- Middle leg of a three-phase transformer core, inside the middle coil.
- Duty: 3.2 V a turn at 60 Hz; flux density up to 1.65 T.
- Datum: the middle of the leg.
- Yokes: 110 mm deep, with inner edges 125 mm above and below the datum. Each has a 90° vee, 35 mm deep, to receive the leg. The root of the vee lies 5 mm left and 5 mm right of centre in alternate groups of strips; where the upper root is to the right, the lower one is to the left.
- Coil tube: 72 × 126 mm inside, wider dimension front to rear. It is lowered over the leg, and 8 mm wedges hold it at front and rear.
- Environment: varnished and baked with the coils.
- Quantity: 400 a year.

This leg must pass its flux left and right into both yokes with little loss. It is stacked from sheared 0.3 mm strips of grain-oriented steel, with the grain along the leg; thin insulated strips keep eddy currents small.

A section of 70 × 110 mm, 96.5% of it steel, gives 3.2 / (4.44 × 60 × 0.070 × 0.110 × 0.965) = 1.62 T. It leaves 1 mm beside the leg in the coil tube and 8 mm for the wedges.

Both ends are pointed at 90° and reach 160 mm from the middle, to the roots of the vees. The 45° flanks lead the flux into the yoke on either side. A square end would send it straight across the yoke's grain.

The points lie 5 mm off centre, one to the left and the other to the right. Turning a strip over swaps them, so one shape serves every group, and the joints overlap through the stack.

The model, in FreeCAD:

```python
"""Centre leg."""

import FreeCAD as App
import Part
from FreeCAD import Vector

LEG_W = 70
STACK = 110
WINDOW_H = 250
PACKET, LAP_SHIFT = 5, 5  # strips are turned over in threes, which moves their points to and fro so that the mitres lap; drawn in thicker packets


def packets():
    """The plane on which each packet of core strips lies, and its shift."""
    return [(STACK / 2 - k * PACKET, LAP_SHIFT * (-1) ** k) for k in range(STACK // PACKET)]


def make_centre_leg():
    """Strips pointed off centre, and turned over from packet to packet."""
    w, h = LEG_W / 2, WINDOW_H / 2
    strips = []
    for y, shift in packets():
        points = [(-shift, -h - w), (w, shift - h), (w, shift + h), (shift, h + w), (-w, h - shift), (-w, -h - shift)]
        outline = Part.makePolygon([Vector(x, y, z) for x, z in points + points[:1]])
        strips.append(Part.Face(outline).extrude(Vector(0, -PACKET, 0)))
    return strips[0].multiFuse(strips[1:]).removeSplitter()


result = make_centre_leg()
Part.show(result)
```
